This carriage is also the ball nut; 3,000 a year. Datum: x from its middle, y from the mid-plane, z from the bed. It runs in a channel 62 mm wide with its floor at z 10 and 8 mm radii in its lower corners. Two rows of 6.35 mm balls carry it at y ±30.25, z 24, and return at y ±19.25. A 15 mm screw passes at z 32, with two starts of 3.175 mm balls on a 15.75 mm circle, 20 mm lead. Those return at y ±12.5, z 32, through four plastic deflectors, 4.8 mm wide with 6.4 mm heads, let into the end faces at x ±37.5. End caps take M4 screws at y ±24, z 35 and 2.95 mm pegs at y ±21, z 16. A saddle sits at z 46 on M6 screws, 46 x 46 mm, and locates on flanks 60 mm apart. Loads are 1,075 N of thrust and 41 N m of pitch.

Balls roll directly on this part, so its surface must be hard and its core tough: 16MnCr5, case hardened. It is milled all round, and the nut is bored and chased soft. After hardening, top, flanks, ends and tracks are ground, and nut and tracks are lapped.

All tracks are gothic arches, so one row on each side resists loads in every direction. The guide tracks flare to 7 mm over their last 4 mm, and the balls take up load on a ramp. Return holes of 6.7 and 3.5 mm let the balls run free.

Each deflector sits in a notch 5 mm wide and 13 mm deep. Its head rests in a 6.5 mm counterbore, which keeps it off the screw. The lower flanks are set in to 59 mm, 1.5 mm clear of the channel's walls. The top is relieved along the middle and across, which leaves four pads round the M6 threads. Two M3 threads sit in the cross recesses.

The model, in build123d:

```python
"""Block. Carriage and ball nut in one; x = 0 is its middle."""

import math
from build123d import *

AXIS_Z = 32
PITCH = {2.5: 0.45, 3: 0.5, 4: 0.7, 5: 0.8, 6: 1}
LEAD_IN, DRILL_POINT = 0.4, 0.18
CONFORMITY = 0.54
GUIDE_BALL, TRACK_Y, TRACK_Z = 6.35, 30.25, 24
ROOT_W, ROOT_DEPTH = 2, 0.6  # a relief for the grinding wheel
ENTRY_R, ENTRY_L = (3.5, 3.15), 4  # the block's tracks flare at their ends, wider than the turns, so that balls take up load on a ramp
TURN_R = 5.5
GUIDE_RETURN_D = 6.7
TRACKS = [(-TRACK_Y, TRACK_Z), (TRACK_Y, TRACK_Z)]
GUIDE_RETURN_Y = TRACK_Y - 2 * TURN_R
LEAD = 20
STARTS, NUT_BALL, BALL_CIRCLE_R = 2, 3.175, 7.875
GROOVE_FLARE = 80  # above the balls' contact the flanks run on straight, this far apart, and leave the lands blunt edges
PRELOAD = {GUIDE_BALL: 0.003, NUT_BALL: 0.0006}
BLOCK_L, BLOCK_W, BLOCK_TOP = 75, 60, 46
BLOCK_Z, WAIST_Y, WAIST_Z, BLOCK_CHAMFER = 12.5, 29.5, 30.5, 5
VALLEY_W, VALLEY_DEPTH, CROSS_W, CROSS_Y, CROSS_DEPTH, CROSS_R = 24, 1, 20, 10, 2, 3
TABLE_PITCH, TABLE_TAP, CROSS_TAP = 46, 12, 4  # 4 x M6 on 46 x 46, 2 x M3
TABLE_HOLES = [(x * TABLE_PITCH / 2, y * TABLE_PITCH / 2) for x in (-1, 1) for y in (-1, 1)]
NUT_BORE = 16.5
NUT_RETURN_R = 12.5
NUT_RETURN_D = 3.5
NOTCH_U = 7.2
NOTCH_W = 5
NOTCH_L = 11.5
NOTCH_DEPTH = 13
DEFLECTOR_PLAY = 0.1
KEY_D = 6.5
KEY_T = 1.5
MOUTH = 0.3
LIFT_ANGLE = math.degrees(math.acos(BALL_CIRCLE_R / NUT_RETURN_R))
NOTCH_X = BLOCK_L / 2 - NOTCH_DEPTH
CAP_SCREW_Y, CAP_SCREW_Z, CAP_TAP = 24, 35, 7  # the screws clamp acetal: 0.4 N m, with thread locker
CAP_SCREWS = [(-CAP_SCREW_Y, CAP_SCREW_Z), (CAP_SCREW_Y, CAP_SCREW_Z)]
PEG_Y = 21
PEG_Z = 16
PEG_L = 2
PEG_HOLE_D = 3
ON_AXIS = Pos(0, 0, AXIS_Z)
NOTCHES = [ON_AXIS * Rot(0, end, 0) * Rot(start - LIFT_ANGLE, 0, 0) for end in (0, 180) for start in (0, 180)]


def mirrored(half):
    """A closed outline from its +y half."""
    return half + [(-y, z) for y, z in reversed(half)]


def facing(x, way, spots):
    """Places at (y, z) on the face at x, which looks along way (1 or -1)."""
    return [Plane((x, y, z), x_dir=(0, 1, 0), z_dir=(way, 0, 0)).location for y, z in spots]


def turned(outline):
    """A solid of revolution about z from (radius, z) corners."""
    return Solid.revolve(Face(Wire.make_polygon([(r, 0, z) for r, z in outline])), 360, Axis.Z)


def rim(d, mouth):
    return [(d / 2 + mouth, 0), (d / 2, -mouth)] if mouth else [(d / 2, 0)]


def hole(d, depth, mouth=0.0, point=False):
    """The room of a hole that goes down from z = 0, with a chamfered mouth and a drill's point if asked."""
    return turned([(0, 0), *rim(d, mouth), (d / 2, -depth), (0, -depth - (DRILL_POINT * d if point else 0))])


def countersink(d, mouth):
    """The room of a 90 degree chamfer on a hole that is there."""
    return turned([(0, 0), (d / 2 + mouth, 0), (0, -d / 2 - mouth)])


def drilled_depth(d, depth):
    return depth + 2 * PITCH[d]


def tapped(d, depth, mouth=0.0):
    """The room of a blind tapped hole: the thread, and two pitches of its tap drill below."""
    core, floor = d - PITCH[d], drilled_depth(d, depth)
    return turned([(0, 0), *rim(d, mouth), (d / 2, -depth), (core / 2, -depth), (core / 2, -floor), (0, -floor - DRILL_POINT * core)])


def arch_offset(ball):
    """How far the centre of each flank lies from the ball's, in both directions."""
    return ((CONFORMITY - 0.5) * ball + PRELOAD[ball] / 2) / math.sqrt(2)


def gothic_arch(ball, stretch=1.0):
    """The section of a ball's way between two gothic arches; stretch widens it for a slanting cut."""
    r, e = CONFORMITY * ball, arch_offset(ball)
    with BuildSketch(mode=Mode.PRIVATE) as arch:
        Rectangle(2 * ball, 2 * ball)
        for x, y in ((e, e), (-e, e), (-e, -e), (e, -e)):
            with Locations((x * stretch, y)):
                Circle(r, mode=Mode.INTERSECT) if stretch == 1 else Ellipse(r * stretch, r, mode=Mode.INTERSECT)
    return arch.sketch


def track_section():
    """The way of a row of guide balls, with the relief at the root of each track."""
    with BuildSketch(mode=Mode.PRIVATE) as track:
        add(gothic_arch(GUIDE_BALL))
        Rectangle(GUIDE_BALL + 2 * ROOT_DEPTH, ROOT_W)
    return track.sketch


def groove_stretch(side):
    """How much wider the helical groove is along the axis than across itself, in the screw (-1) or the nut (1)."""
    contact_r = BALL_CIRCLE_R + side * NUT_BALL / 2 / math.sqrt(2)
    return math.sqrt(1 + (LEAD / (2 * math.pi)) ** 2 / (contact_r * BALL_CIRCLE_R))


def groove_point(side, angle, beyond=0.0):
    """(depth, half width) of the groove's arch from the ball's centre, at an angle from its root."""
    r, e = CONFORMITY * NUT_BALL + beyond, arch_offset(NUT_BALL)
    return r * math.cos(angle) - e, (r * math.sin(angle) - e) * groove_stretch(side)


def flare_angle(side):
    """Where the arch runs into the straight flank."""
    return math.atan(groove_stretch(side) / math.tan(math.radians(GROOVE_FLARE / 2)))


def groove_turn(side):
    """One turn of the ball groove about x, starting on +y."""
    depth, half = groove_point(side, flare_angle(side))
    mouth = half + depth * math.tan(math.radians(GROOVE_FLARE / 2))
    with BuildSketch(mode=Mode.PRIVATE) as groove:
        add(gothic_arch(NUT_BALL, groove_stretch(side)))
        with Locations((0, side * depth)):
            Rectangle(2 * NUT_BALL, 2 * NUT_BALL, align=(Align.CENTER, Align.MAX if side > 0 else Align.MIN), mode=Mode.SUBTRACT)
        Polygon(*mirrored([(half, side * depth), (mouth, 0)][::-side]), align=None)
    section = Pos(0, BALL_CIRCLE_R) * groove.sketch
    helix = Edge.make_helix(LEAD, LEAD, BALL_CIRCLE_R, normal=(1, 0, 0)).rotate(Axis.X, -90)
    return Solid.sweep(section.face(), Wire([helix]), is_frenet=True)


def groove_places(start, end):
    step = LEAD // STARTS
    return [(x, 0, 0) for x in range(int(start - LEAD - NUT_BALL) // step * step, int(end + NUT_BALL) + 1, step)]


def block_section(top, inset=0.0):
    """The outline that block and end caps share."""
    waist, bottom, step = WAIST_Y - inset, BLOCK_Z + inset, BLOCK_W / 2 - WAIST_Y
    return mirrored([(waist - BLOCK_CHAMFER, bottom), (waist, bottom + BLOCK_CHAMFER), (waist, WAIST_Z), (waist + step, WAIST_Z), (waist + step, top - inset)])


track, groove = track_section(), groove_turn(1)
with BuildPart() as block:
    with BuildSketch(Plane.YZ) as section:
        Polygon(*block_section(BLOCK_TOP), align=None)
        chamfer(section.vertices().group_by(Axis.Y)[-1], LEAD_IN)
        with Locations((0, BLOCK_TOP)):
            Rectangle(VALLEY_W, 2 * VALLEY_DEPTH, mode=Mode.SUBTRACT)
        with Locations(TRACKS):
            add(track, mode=Mode.SUBTRACT)
        with Locations((-GUIDE_RETURN_Y, TRACK_Z), (GUIDE_RETURN_Y, TRACK_Z)):
            Circle(GUIDE_RETURN_D / 2, mode=Mode.SUBTRACT)
        with Locations((0, AXIS_Z)):
            Circle(NUT_BORE / 2, mode=Mode.SUBTRACT)
        with Locations((-NUT_RETURN_R, AXIS_Z), (NUT_RETURN_R, AXIS_Z)):
            Circle(NUT_RETURN_D / 2, mode=Mode.SUBTRACT)
    extrude(amount=BLOCK_L / 2, both=True)
    with Locations([(x, 0, AXIS_Z) for x, _, _ in groove_places(-BLOCK_L / 2, BLOCK_L / 2)]):
        add(groove, mode=Mode.SUBTRACT)
    for notch in NOTCHES:
        with BuildSketch(Plane(notch * Plane.YZ.offset(NOTCH_X).location)):
            with Locations((NOTCH_U, NOTCH_L / 2)):
                SlotCenterToCenter(NOTCH_L, NOTCH_W, rotation=90)
        extrude(amount=NOTCH_DEPTH, mode=Mode.SUBTRACT)
        with BuildSketch(Plane(notch * Plane.YZ.offset(BLOCK_L / 2).location)):
            with Locations((NOTCH_U, NOTCH_L / 2)):
                SlotCenterToCenter(NOTCH_L, NOTCH_W + 2 * MOUTH, rotation=90)
        extrude(amount=-MOUTH, taper=45, mode=Mode.SUBTRACT)
        with Locations(notch * facing(BLOCK_L / 2, 1, [(NOTCH_U, NOTCH_L)])[0]):
            add(hole(KEY_D, KEY_T + DEFLECTOR_PLAY, MOUTH), mode=Mode.SUBTRACT)
    with BuildSketch(Plane.XY.offset(BLOCK_TOP)):  # cross recesses between the pads
        with Locations((0, -BLOCK_W / 2), (0, BLOCK_W / 2)):
            RectangleRounded(CROSS_W, BLOCK_W - 2 * CROSS_Y, CROSS_R)
    extrude(amount=-CROSS_DEPTH, mode=Mode.SUBTRACT)
    with Locations([(x, y, BLOCK_TOP) for x, y in TABLE_HOLES]):
        add(tapped(6, TABLE_TAP, LEAD_IN), mode=Mode.SUBTRACT)
    with Locations([(0, s * TABLE_PITCH / 2, BLOCK_TOP - CROSS_DEPTH) for s in (-1, 1)]):
        add(tapped(3, CROSS_TAP), mode=Mode.SUBTRACT)
    for way in (-1, 1):
        with Locations(facing(way * BLOCK_L / 2, way, CAP_SCREWS)):
            add(tapped(4, CAP_TAP), mode=Mode.SUBTRACT)
        with Locations(facing(way * BLOCK_L / 2, way, [(-PEG_Y, PEG_Z), (PEG_Y, PEG_Z)])):
            add(hole(PEG_HOLE_D, PEG_L + 1, MOUTH, point=True), mode=Mode.SUBTRACT)
        with Locations(facing(way * BLOCK_L / 2, way, TRACKS)):
            add(turned([(0, 0), (ENTRY_R[0], 0), (ENTRY_R[1], -ENTRY_L), (0, -ENTRY_L)]), mode=Mode.SUBTRACT)
        with Locations(facing(way * BLOCK_L / 2, way, [(-GUIDE_RETURN_Y, TRACK_Z), (GUIDE_RETURN_Y, TRACK_Z)])):
            add(countersink(GUIDE_RETURN_D, MOUTH), mode=Mode.SUBTRACT)
        with Locations(facing(way * BLOCK_L / 2, way, [(0, AXIS_Z)])):
            add(countersink(NUT_BORE, LEAD_IN), mode=Mode.SUBTRACT)

result = block.part
```
